- Two or three fingers pull this to lift a spring-loaded indexing plunger out of its hole. When released, it also stops the plunger's return.
- Distances run outward from the end face of the crank handle.
- Handle end: 20 mm across, with a 6.2 mm hole for the plunger's stem.
- Plunger's stem: 6 mm shoulder level with the handle's end at rest, then an M5 stud whose thread runs from 2 to 9 mm.
- Pull: 8 N at rest, rising to 21 N after 14 mm.
- It must not work loose, as it is pulled at every index.
- Fingers are often oily or wet with coolant.
- 600 a year are needed.

Oily fingers can't reliably hold 21 N by squeezing a plain cylinder, so they need an edge to pull behind.

- **Shape:** a 16 mm neck, 8 long, widens at 45° to a 24 mm head. That gives a 4 mm ledge all round, and the neck keeps room for fingertips in front of the handle.
- **Stop:** the neck's flat end covers the 6.2 mm hole and lands on the handle's end face. This sets how far the plunger returns.
- **Thread:** M5, 11 mm deep. The stud ends at 9 mm, so the knob pulls up tight on the stem's shoulder before the stud runs out of thread. Tightening alone won't keep it there: only about 2 mm of stud is free to stretch, so slight settling at the shoulder slackens it, and each release knocks the knob against the handle. So at assembly both threads are degreased, as blackening leaves oil in the knob's, and a small drop of medium-strength threadlocker goes on the stud's outer end. None may run into the handle's hole, where it would glue the stem. The knob is therefore tightened with the plunger held pushed out and its stud pointing down, and any surplus is wiped off before the plunger goes back.
- **Edges:** the head's outer rim has a 1.5 mm chamfer for the hand.

It is a small round part with one blind thread, so it is turned from free-cutting 11SMnPb30 bar and blackened.

The part in CadQuery (millimetres):

```python
"""Knob."""

import cadquery as cq

COARSE = {4: 0.7, 5: 0.8, 6: 1, 8: 1.25, 10: 1.5, 12: 1.75}
TAP_DEPTH = {4: 9, 5: 11, 6: 12, 8: 16}


def tapped(body, size):
    """A blind coarse thread, drilled three pitches deeper."""
    return (
        body.faces("<Z").workplane(origin=(0, 0, 0))
        .hole(size, TAP_DEPTH[size])
        .faces("<Z").workplane(origin=(0, 0, 0))
        .hole(size - COARSE[size], TAP_DEPTH[size] + 3 * COARSE[size])
    )


knob = (
    cq.Workplane("XZ")
    .polyline([
        (0, 0),
        (16 / 2 - 0.5, 0), (16 / 2, 0.5),
        (16 / 2, 8),
        (24 / 2, 12),
        (24 / 2, 20 - 1.5), (24 / 2 - 1.5, 20),
        (0, 20),
    ])
    .close()
    .revolve(360, (0, 0, 0), (0, 1, 0))
)
knob = tapped(knob, 5)  # degreased, then threadlocked onto the plunger's stud

result = knob
```
